This corner piece keeps a pool robot's hard stern from marking a vinyl liner. Frame: x forward, y to port, z up from the keels, mm.
- Deck and flange edge, from z 90 upward: corners -95/-211.5, -241/-208.5 (radius 56), -250/-72.
- The flange's flat underside at z 90 is the seat. The joint between deck and lower body shows at z 94.
- Hull side below it, at z 94: -95/-206, -234/-201.5 (radius 53), -234/-138.4, leaning in 2 degrees downward. A field 1 mm proud begins near x -196 and runs forward.
- Three pegs, 2.4 across and 5 long, point down from the seat at -205/-202, -228/-186 and -239.5/-161.
- Knocks: 3.85 kg at 0.3 m/s, many times a day.
- Sun, chlorine, salt.
- 20,000 a year.

A knock carries 0.17 J (half of 3.85 kg x 0.3² m²/s²), so a few millimetres of soft plastic are enough, provided they touch the wall first. I mould the piece in TPU of 85 Shore A and let it stand about 5 mm outside the deck's edge along the side and 8 mm along the stern. With 5 mm at the stern too, it would only draw level with the deck's rearmost point at x -250, and in a square knock the hard deck would strike the liner at the same moment, with 0 mm of soft plastic ahead of it. So the outline's two aft corners lie at x -248.7 and -253, and the piece touches the wall 3 mm before the deck can. I ask the port piece's designer for the same two corners, 3 mm further aft than level. To stop 0.17 J within 3 mm takes a mean force of under 60 N, shared by the two pieces. Halfway through that travel the wall bears on about 10 x 4 mm of each piece in front of the deck's edge, squeezed by 7 % on average; with a modulus of about 20 MPa that gives 0.07 x 20 MPa x 40 mm² = 56 N each, so the second half alone can take up 2 x 56 N x 1.5 mm = 0.17 J, and the deck stays off the liner.

It runs from z 84 to z 95. The part under the flange fills the ledge beside the hull, and the outer lip rises past z 94, covering the joint. Its side is widest at z 86.5, where the mould parts, and tapers both ways from there.

Three holes of 2.5 mm slip over the pegs and hold the piece in place while its adhesive sets; no screw is needed here. Toward the hull I leave a little over 1 mm, which clears the raised field.

The part in CadQuery (millimetres):

```python
"""Starboard stern bumper."""

import math
import cadquery as cq

RIM = 94  # height of the joint between deck and lower body
FLANGE = 4
DRAFT = 0.6
DECK_RIM = [(251, 0, 1200), (236, 211, 50), (30, 213.5, 3000), (-95, 211.5, 3000), (-241, 208.5, 56), (-250, 72, 20), (-245, 52, 20)]
HULL_Y = 138.4
HULL_PLAN = [(201, HULL_Y, 11), (220, 151, 11), (220, 205.5, 44), (30, 208.5, 3000), (-95, 206, 3000), (-234, 201.5, 53), (-234, HULL_Y, 9)]
BLISTER_H = 1
BUMPER_Z, BUMPER_PARTING, BUMPER_SHOULDER, BUMPER_TOP = 84, 86.5, 93, 95
STERN_BUMPER = [(-176, 214.8, 3), (-248.7, 213.4, 62), (-253, 150, 3), (-228, 150, 0), (-176, 200, 0)]  # stands 3 mm aft of the deck's rearmost point
STERN_PEGS = [(-205, 202), (-228, 186), (-239.5, 161)]
PEG_D = 2.4
rise = lambda degrees: math.tan(math.radians(degrees))


def both(half):
    """The port half of an outline, or of a list of places, and its mirror image."""
    return [*half, *((c[0], -c[1], *c[2:]) for c in reversed(half) if c[1])]


def around(corners):
    """Each corner with the one before and the one after it."""
    return zip([corners[-1], *corners], corners, [*corners[1:], corners[0]])


def inset(corners, by):
    """An outline moved inward in plan, its radii following."""
    hand = math.copysign(1, sum(b[0] * c[1] - c[0] * b[1] for _, b, c in around(corners)))
    moved = []
    for a, b, c in around(corners):
        u = cq.Vector(b[0] - a[0], b[1] - a[1], 0).normalized()
        v = cq.Vector(c[0] - b[0], c[1] - b[1], 0).normalized()
        shift = cq.Vector(0, 0, hand).cross(u + v) * (by / (1 + u.dot(v)))
        radius = b[2] and max(b[2] - by * math.copysign(1, hand * u.cross(v).z), 0.3)
        moved.append((b[0] + shift.x, b[1] + shift.y, radius))
    return moved


def ring(corners, z):
    """A closed wire of lines and tangent arcs."""
    turns = []
    for a, b, c in around(corners):
        here = cq.Vector(b[0], b[1], z)
        back = (cq.Vector(a[0], a[1], z) - here).normalized()
        on = (cq.Vector(c[0], c[1], z) - here).normalized()
        run = b[2] / math.tan(math.acos(max(back.dot(on), -1)) / 2)
        turns.append((here + back * run, back * -1, here + on * run))
    edges = []
    for _, (start, way, end), (following, _, _) in around(turns):
        if start != end:
            edges.append(cq.Edge.makeTangentArc(start, way, end))
        edges.append(cq.Edge.makeLine(end, following))
    return cq.Wire.assembleEdges(edges)


def lofted(*rings):
    return cq.Workplane(obj=cq.Solid.makeLoft(list(rings), True))


def drafted(plan, z0, z1, degrees=DRAFT, grown=0):
    """The plan at z0, grown all round, and narrowing toward z1 by the draft; a negative draft widens it."""
    return lofted(ring(inset(plan, -grown), z0), ring(inset(plan, (z1 - z0) * rise(degrees) - grown), z1))


def post(at, d, z0, z1, degrees=-DRAFT):
    """A round boss or hole, d across at z0 and widening toward z1."""
    return cq.Solid.makeCone(d / 2, d / 2 - (z1 - z0) * rise(degrees), z1 - z0, cq.Vector(at[0], at[1], z0), cq.Vector(0, 0, 1))


def bumper(plan, pegs):
    low = RIM - FLANGE
    part = (
        lofted(
            ring(inset(plan, 1.5), BUMPER_Z),
            ring(plan, BUMPER_PARTING),
            ring(inset(plan, 0.3), BUMPER_SHOULDER),
            ring(inset(plan, 1.3), BUMPER_TOP),
        )
        .cut(drafted(both(DECK_RIM), low, BUMPER_TOP + 1, -1, 0.2))
        .cut(drafted(HULL_PLAN, BUMPER_Z - 1, RIM, -1, BLISTER_H))
    )
    for at in pegs:
        part = part.cut(cq.Workplane(obj=post(at, PEG_D + 0.1, BUMPER_Z - 0.5, low + 1)))
    return part


result = bumper(STERN_BUMPER, STERN_PEGS).mirror("XZ")
```
